- The four walls of a vacuum oven's chamber, open at front and rear.
- Front: butts on a ring of bar whose opening is 280 wide and 300 high, with R20 corners. The inside must run flush with it.
- Rear: closed by a flat plate, 275.3 behind the ring.
- Stiffening bars run front to rear outside, two to a wall. They leave 94 mm between them, and up to 100 to the inside corners.
- Heaters are held outside by 24 M4 studs, none of which may pierce the wall.
- Load: 1 bar from outside, plus 10 kN from the door along the walls.
- Heat: 200 °C in use; allow 250.
- Inside: vacuum and sample vapours, wiped with alcohol.
- 1,000 a year.

Vapour, alcohol and welding all point to 304. The thickness follows from the widest bay between stiffeners. Treated as a strip held at both edges, 100 mm wide, a 2.5 mm wall sees 0.1 x 100² / (2 x 2.5²) = 80 MPa. The steel's proof strength at 250 °C is 118. With 2 mm the stress would be 125, so 2.5 it is.

The door's thrust hardly counts: 10 kN over a section 1,134 mm round and 2.5 thick is 3.5 MPa.

I cut one strip by laser, bend the four R20 corners and close it with a single weld. Four separate plates would need four long vacuum-tight seams, each in a corner where dirt collects. The walls stay plain, with no hole anywhere; the studs are welded on blind.

The part in build123d (millimetres):

```python
"""Liner, drawn about the chamber's axis, with y to the rear. Its front edge, which butts on the ring, lies at y = -7.3."""

from build123d import *

CHAMBER_W, CHAMBER_H, CHAMBER_D, CHAMBER_R, WALL, RIM_Y = 280, 300, 280, 20, 2.5, -12
LINER_W, LINER_H, LINER_R = CHAMBER_W + 2 * WALL, CHAMBER_H + 2 * WALL, CHAMBER_R + WALL
BACK_Y = RIM_Y + CHAMBER_D + WALL  # outer face of the back wall
RIM_T = 5
RIM_STOCK = 0.3
LINER_Y = RIM_Y - RIM_STOCK + RIM_T
X, Y, Z = (1, 0, 0), (0, 1, 0), (0, 0, 1)
CUT, MIDDLE = Mode.SUBTRACT, [(0, 0)]


def prism(sketch, axis, start, end, mode=Mode.ADD):
    plane = {X: Plane.YZ.offset(start), Y: Plane.XZ.offset(-start), Z: Plane.XY.offset(start)}[axis]
    extrude(plane * sketch, amount=end - start, dir=axis, mode=mode)


def pads(axis, start, end, w, h, r=0, places=MIDDLE, mode=Mode.ADD):
    with BuildSketch() as sketch:
        with Locations(*places):
            RectangleRounded(w, h, r) if r else Rectangle(w, h)
    prism(sketch.sketch, axis, start, end, mode)


def windows(axis, start, end, w, h, r=0, places=MIDDLE):
    pads(axis, start, end, w, h, r, places, CUT)


with BuildPart() as liner:
    pads(Y, LINER_Y, BACK_Y - WALL, LINER_W, LINER_H, LINER_R)
    windows(Y, LINER_Y, BACK_Y - WALL, CHAMBER_W, CHAMBER_H, CHAMBER_R)

result = liner.part
```
